Here is the upper surface of an aircraft's right wing, ahead of its control surface. The datum is where the hinge line meets the centre line; x runs outboard, y forward.

- The hinge line sweeps forward 15.5°. The leading edge starts at y = 188.5 and sweeps forward 14.8°.
- Seams: fuselage at x = 99, wing tip at x = 868, lower skin at the leading edge.
- Section: four-digit, 34 mm thick at the root and 22 at the tip.
- Ribs, up to 110 mm apart, lie 1.1 mm under the outer surface.
- The control surface has a round nose on the hinge line, 0.4 mm under the outer surface there: radius 11.5 mm at the root. It turns 25° up and 20° down.
- A 16 mm tube passes through at x = 250, y = 187.5, 4° off square.

Air load to 400 Pa; sun, rain, -20 to 45 °C. 60 a year; the tooling must be cheap.

A panel 769 mm long, smooth outside and lightly loaded, is a job for formed sheet. Vacuum-forming needs one cheap mould, and the open half shell comes off it freely. I take ASA, which stands sun and rain: 1.0 mm sheet, about 0.9 mm after forming. Over ribs 1.1 mm down, that leaves 0.2 mm for glue.

The router trims the edges. Root and tip stop 0.15 mm short of their seams, and the leading edge 0.09 mm short of the parting plane.

The rear edge ends 5.2 mm ahead of the hinge line. Carried back to that line, the skin's inner face would lie 0.9 mm under the surface and the control surface's nose only 0.4 mm under it, so they would collide. At 5.2 mm the nose has curved away and leaves about 1 mm at the root.

The tube gets an 18 mm hole, which takes up its slant and the tolerances.

The model, in build123d:

```python
"""Right back skin. From the brief's datum, but turned 15.5°: x runs along the hinge line, y forward and square to it, z up. face: 1 the back, -1 the belly."""

import functools
import math
from build123d import *

DIHEDRAL = 4
ROOT_X, TIP_X = 99, 868  # the panel's seams
LEAD_Z, LEAD_SWEEP, HINGE_Z, HINGE_SWEEP = 413, 14.8, 224.5, 15.5  # both lines at x = 0, swept forward
ROOT_FOIL, TIP_FOIL, CAMBER = (34, 0.64), (22, 0.84), 3  # thickness, and the hinge's share of the chord
EDGE = 1.0  # trailing edges
SKIN = 0.9
LIP = 5.2
SEAM = 0.15
LEAD_SEAM = 0.09
PYLON_X = 248
PYLON_Z = 412
PYLON_D = 16
ELEVON_HORN_U = 379
HORN_NOTCH = 7
BAY = (-7, 38, 30, 78)


def sin(a):
    return math.sin(math.radians(a))


def cos(a):
    return math.cos(math.radians(a))


def tan(a):
    return math.tan(math.radians(a))


def block(x0, x1, y0, y1, z0, z1):
    return Solid.make_box(abs(x1 - x0), abs(y1 - y0), abs(z1 - z0), Plane((min(x0, x1), min(y0, y1), min(z0, z1))))


def handed(part, hand):
    """The right-hand piece as it is, or its mirror image for the left."""
    if hand > 0:
        return part
    with BuildPart() as left:
        add(part)
        mirror(about=Plane.XY, mode=Mode.REPLACE)
    return left.part


SWEPT = Pos(0, HINGE_Z) * Rot(0, 0, HINGE_SWEEP)
PYLON_IN_WING = Plane((PYLON_X / cos(DIHEDRAL), PYLON_Z, 0), (cos(DIHEDRAL), 0, -sin(DIHEDRAL)), (sin(DIHEDRAL), 0, cos(DIHEDRAL))).location


def naca(t):
    """Half the thickness of a four-digit NACA section of unit thickness, at t of its chord."""
    return 5 * (0.2969 * math.sqrt(t) - 0.126 * t - 0.3516 * t ** 2 + 0.2843 * t ** 3 - 0.1036 * t ** 4)


def crowded(count):
    """Shares of a chord, close together at the nose."""
    return [1 - cos(90 * k / count) for k in range(count + 1)]


def aerofoil(x, stations, inset=0.0, swell=None):
    """Points round the section at x, from stations of (y, half thickness, camber), moved in by inset and out by swell."""
    line = [Vector(x, y, c + h) for y, h, c in stations[::-1]] + [Vector(x, y, c - h) for y, h, c in stations[1:]]
    points = []
    for k, p in enumerate(line):
        a, b = line[max(k - 1, 0)], line[min(k + 1, len(line) - 1)]
        way = ((p - a).normalized() if k else Vector()) + ((b - p).normalized() if k < len(line) - 1 else Vector())
        out = Vector(0, -way.Z, way.Y).normalized()
        points.append(p + out * ((swell(p, out) if swell else 0) - inset))
    return points


def skinned(sections):
    """The solid through sections of aerofoil points."""
    wires = [Wire([Edge.make_spline(p, parameters=list(range(len(p)))), Edge.make_line(p[-1], p[0])]) for p in sections]
    return Solid.make_loft(wires, ruled=len(wires) == 2)


def wing_half(x, s):
    """Half the wing's thickness at s of the way from leading edge to hinge."""
    k = (x - ROOT_X) / (TIP_X - ROOT_X)
    return (1 - k) * ROOT_FOIL[0] * naca(s * ROOT_FOIL[1]) + k * TIP_FOIL[0] * naca(s * TIP_FOIL[1])


def wing_stations(x, trail=None, aft=4, set_back=0.0, kept=1.0):
    """From the leading edge to the hinge line, and on to a trailing edge if one is given."""
    lead, hinge = LEAD_Z + x * tan(LEAD_SWEEP) - set_back, HINGE_Z + x * tan(HINGE_SWEEP)
    front = [(lead + s * (hinge - lead), wing_half(x, s) * kept, CAMBER * kept * 6.75 * s * (1 - s) ** 2) for s in crowded(12)]
    return front + [(hinge + (trail - hinge) * k / aft, front[-1][1] + (EDGE / 2 - front[-1][1]) * k / aft, 0) for k in range(1, aft + 1) if trail]


@functools.cache
def wing(x0, x1, inset=0.0):
    """The wing ahead of its hinge line, between two stations."""
    return skinned([aerofoil(x, wing_stations(x), inset) for x in (x0, x1)])


def along_hinge(shape):
    return SWEPT.inverse() * shape


def bay(grown=0.0, z0=0, z1=-30):
    """The opening over a servo, about its horn."""
    x0, x1, y0, y1 = BAY
    with BuildPart() as opening:
        with BuildSketch(Plane.XY.offset(z0)):
            with Locations(((x0 + x1) / 2, (y0 + y1) / 2)):
                RectangleRounded(x1 - x0 + 2 * grown, y1 - y0 + 2 * grown, 5 + grown)
        extrude(amount=z1 - z0)
    return opening.part


def skin_hole(face):
    """Where the pylon passes the back (1) or belly (-1) skin, along the hinge line."""
    return tuple((SWEPT.inverse() * PYLON_IN_WING * Pos(0, 0, 2.5 + face * 15)).position)[:2]


SKIN_HOLE_D, NOTCH_V = PYLON_D + 2, 10
face = 1
hand = 1

with BuildPart() as skin:
    add(along_hinge(wing(ROOT_X + SEAM, TIP_X - SEAM)))
    add(block(0, 1000, LIP, 250, face * LEAD_SEAM, face * 40), mode=Mode.INTERSECT)
    add(along_hinge(wing(ROOT_X - 10, TIP_X + 10, SKIN)), mode=Mode.SUBTRACT)
    with Locations(skin_hole(face)):
        Cylinder(SKIN_HOLE_D / 2, 80, mode=Mode.SUBTRACT)
    if face < 0:
        with BuildSketch():
            with Locations((ELEVON_HORN_U, 0)):
                RectangleRounded(HORN_NOTCH, 2 * NOTCH_V, 3)
        extrude(amount=-30, mode=Mode.SUBTRACT)
        add(Pos(ELEVON_HORN_U, 0) * bay(), mode=Mode.SUBTRACT)

result = handed(skin.part, hand)
```
